The spraying drone stands on two skids, with two legs to each. Design the leg itself.

Measure along the leg from the skid's axis. The skid is an 18 mm tube. A clamping tee grips an 18 mm round leg up to 42, with an M3 bolt at 32 that runs sideways to the aircraft. A plastic socket under the body takes the top, from 379.5 to a stop at 414.5, with an M3 bolt at 393.5 that runs fore and aft. Between 217 and 243 a collar for 18 mm carries a corner of the tank. The leg splays outward by 20 degrees.

A landing at three times the full weight puts 200 N upward on each leg at the skid. On a slope, one skid may touch first and double that. Weight counts, and spray runs down the legs. We build 4,000 a year.

All three neighbours take 18 mm round, so the leg is plain tube in 6061-T6 with a 1.5 mm wall. It is sawn to 404.5 mm, from 10 to 414.5: its foot clears the skid by 1 mm and its top meets the socket's stop.

Because of the splay, a landing bends it. At the socket's mouth the moment is 200 x sin 20° x 0.3795 = 26 N m. The section has 296 mm³, so the stress is 88 MPa, or about 90 with the push along the leg. If one skid takes it all, that is 180 MPa, still under the yield of 240 MPa.

Two 3.4 mm cross holes are drilled in a jig, at right angles to each other. The upper one runs fore and aft. It lies on the neutral axis of the sideways bending, so it hardly weakens the tube where the moment is greatest.

Black anodising protects it against spray.

The part in CadQuery (millimetres):

```python
"""Leg. z = 0 is its foot, 10 mm up the leg from the skid's axis; x points sideways to the aircraft, y fore and aft."""

import math
import cadquery as cq

M3_CLEAR = 3.4
ARM_Z = 440
SECTOR_FLOOR = -28
FOOT_D = 28
SPLAY = 20
LEG_D = 18
LEG_WALL = 1.5
LEG_TOP = (ARM_Z + SECTOR_FLOOR - FOOT_D / 2) / math.cos(math.radians(SPLAY))
LEG_FROM = 10
LEG_SEAT = 9
SOCKET_BOLT = 30
TEE_BOLTS = (0, 32)

LEG_L = LEG_TOP - LEG_SEAT - LEG_FROM

tee_bore = (
    cq.Workplane("YZ", origin=(0, 0, TEE_BOLTS[1] - LEG_FROM))
    .circle(M3_CLEAR / 2)
    .extrude(LEG_D, both=True)
)
socket_bore = (
    cq.Workplane("XZ", origin=(0, 0, LEG_TOP - SOCKET_BOLT - LEG_FROM))
    .circle(M3_CLEAR / 2)
    .extrude(LEG_D, both=True)
)

result = (
    cq.Workplane("XY")
    .circle(LEG_D / 2)
    .circle(LEG_D / 2 - LEG_WALL)
    .extrude(LEG_L)
    .cut(tee_bore)
    .cut(socket_bore)
)
```
